When the owner opens the battery cover, this part is what keeps fingers off the electronics. It also clamps the circuit board to the frame beneath. Datum: plan centre of the box, board's top face z 0; mm.

- Housing wall: 40.2 x 34.2 inside, R5.1.
- Board parts: up to 1.5 high.
- Screws: 1.7 thread-forming, heads 3.2 x 1.4, at (0.9, -2) and (12.6, -14.2).
- Reset switch: at (15.7, -8.3), worked with a pin.
- Cell: lifts out past x -3.9; leads cross the board's edge at x -1.2.
- Arm slot: walls to x +-3.35 and y -5.1, open to -y. The +x wall, 1.1 thick, has a notch 4.4 wide at y -10.7, to be closed from z -0.8 to 4.
- Cover: tabs 3.4 wide reach 1.6 in from the +x wall at y +-4.9; its lip ends at z 3.1.

500,000 a year.

A flat plate with nearly everything hanging from its underside suits a simple two-plate mould, in ABS. The plate is 1 mm thick with its underside at z 1.7, which leaves 0.2 mm over the tallest component and 0.4 mm under the cover's lip.

It follows the housing wall with 0.15 mm of play and is cut away over the cell, round the slot and at the cover's tabs.

Two screw cups stand on the board, with floors 0.95 mm thick. They carry the clamping force straight down and sink the heads below the top face. Two 1.4 mm posts support the plate away from the screws.

A 1 mm skirt along the cell side keeps the leads from the cell as it is pulled out. A tongue 4.2 mm wide fills the notch in the slot's wall. A 3 mm hole lets a pin reach the reset switch.

The model, in CadQuery:

```python
"""Deck. Covers board and gears when the cover is off; a pin reaches the reset switch through its hole.
Here z counts from the underside of the box's mounting tape: the board's top face, the brief's z 0, lies at z 17."""

import math
import cadquery as cq

LENGTH = 43
WIDTH = 37
CORNER_R = 6.5
SEAM_Z = 21
DRAFT = 0.5
LEAN = math.tan(math.radians(DRAFT))
SLOT_W = 4.5
WALL = 1.4
LINER_T = 1.1
SLOT_BACK_Y = -6.2  # the arm's heel stops on this wall, 2.5 degrees past the stroke
TAB_Y = {1: 4.9, -1: 9.7}  # two tabs on each short side hold the cover
TAB_W = 3.4
TAB_T = 1.15
CATCH_Z = 16.8
LEDGE = 0.4
PIVOT = (-10.7, 7.7)  # y, z
CASE_TOP_Z = 16.2
NOTCH_W, TONGUE_PLAY = 4.2, 0.1  # the shaft goes down this notch; tongues on frame and deck close it
TAPPING_CLEAR = 1.9
HEAD_ROOM = 3.5
BOSSES = [(0.9, -2), (12.6, -14.2)]
BOARD_T = 0.8
BOARD_TOP_Z = CASE_TOP_Z + BOARD_T
RESET_AT, RESET_HOLE_D = (15.7, -8.3), 3
DECK_Z, DECK_T, DECK_PLAY, DECK_EDGE_X, SKIRT_T, SCREW_CUP_T = 18.7, 1, 0.15, -3.6, 1, 0.95  # 1.7 of room over the board, whose parts stand 1.5 high at most
DECK_POSTS, DECK_POST_D, DECK_TAB_PLAY = [(13.6, 14.6), (16.2, -12.2)], 1.4, 0.7


def room_outline(z, inset=0.0):
    """The inside of the housing's wall at height z."""
    side = WALL + (SEAM_Z - z) * LEAN + inset
    return dict(width=LENGTH - 2 * side, height=WIDTH - 2 * side, radius=CORNER_R - side)


def wall_x(z):
    return room_outline(z)["width"] / 2


def tab_places(inset=0.0):
    """The four tabs in plan, so far in from the wall."""
    return [(side * (wall_x(CATCH_Z) - inset), way * y) for side, y in TAB_Y.items() for way in (-1, 1)]


cup_floor_z, top = BOARD_TOP_Z + SCREW_CUP_T, DECK_Z + DECK_T
outline = room_outline(DECK_Z, DECK_PLAY)
start = SLOT_BACK_Y + LINER_T + DECK_PLAY
deck_plane = cq.Workplane("XY", origin=(0, 0, DECK_Z))
board_plane = cq.Workplane("XY", origin=(0, 0, BOARD_TOP_Z))

deck = deck_plane.rect(outline["width"], outline["height"]).extrude(DECK_T).edges("|Z").fillet(outline["radius"])

# Open over the cell, round the slot and at the cover's tabs
cell = deck_plane.center(DECK_EDGE_X - LENGTH / 2, 0).rect(LENGTH, WIDTH).extrude(DECK_T)
slot = (
    deck_plane.center(SLOT_W / 2 + LINER_T + DECK_PLAY - LENGTH / 2, start - WIDTH / 2)
    .rect(LENGTH, WIDTH)
    .extrude(DECK_T)
)
tabs = (
    deck_plane.pushPoints(tab_places())
    .rect(2 * (LEDGE + TAB_T + DECK_TAB_PLAY), TAB_W + 2 * DECK_TAB_PLAY)
    .extrude(DECK_T)
    .edges("|Z")
    .fillet(LEDGE)
)
reset_hole = deck_plane.pushPoints([RESET_AT]).circle(RESET_HOLE_D / 2).extrude(DECK_T)
deck = deck.cut(cell).cut(slot).cut(tabs).cut(reset_hole)

# Screw cups and posts that stand on the board, and a skirt between the cell and the leads
stand_h = DECK_Z - BOARD_TOP_Z
skirt = (
    board_plane.moveTo(DECK_EDGE_X, start)
    .lineTo(DECK_EDGE_X + SKIRT_T, start)
    .lineTo(DECK_EDGE_X + SKIRT_T, outline["height"] / 2)
    .lineTo(DECK_EDGE_X, outline["height"] / 2)
    .close()
    .extrude(stand_h)
)
cups = board_plane.pushPoints(BOSSES).circle(HEAD_ROOM / 2 + SCREW_CUP_T).extrude(stand_h)
posts = board_plane.pushPoints(DECK_POSTS).circle(DECK_POST_D / 2).extrude(stand_h)
deck = (
    deck.union(skirt)
    .union(cups)
    .union(posts)
    .faces(">Z")
    .workplane(origin=(0, 0, top))
    .pushPoints(BOSSES)
    .cboreHole(TAPPING_CLEAR, HEAD_ROOM, top - cup_floor_z)
)

# Tongue that closes the top of the shaft's notch
tongue = cq.Workplane("XY", origin=(SLOT_W / 2 + TONGUE_PLAY / 2, PIVOT[0], CASE_TOP_Z + TONGUE_PLAY)).box(
    LINER_T + DECK_PLAY, NOTCH_W, SEAM_Z - CASE_TOP_Z - 2 * TONGUE_PLAY, centered=(False, True, False)
)

result = deck.union(tongue)
```
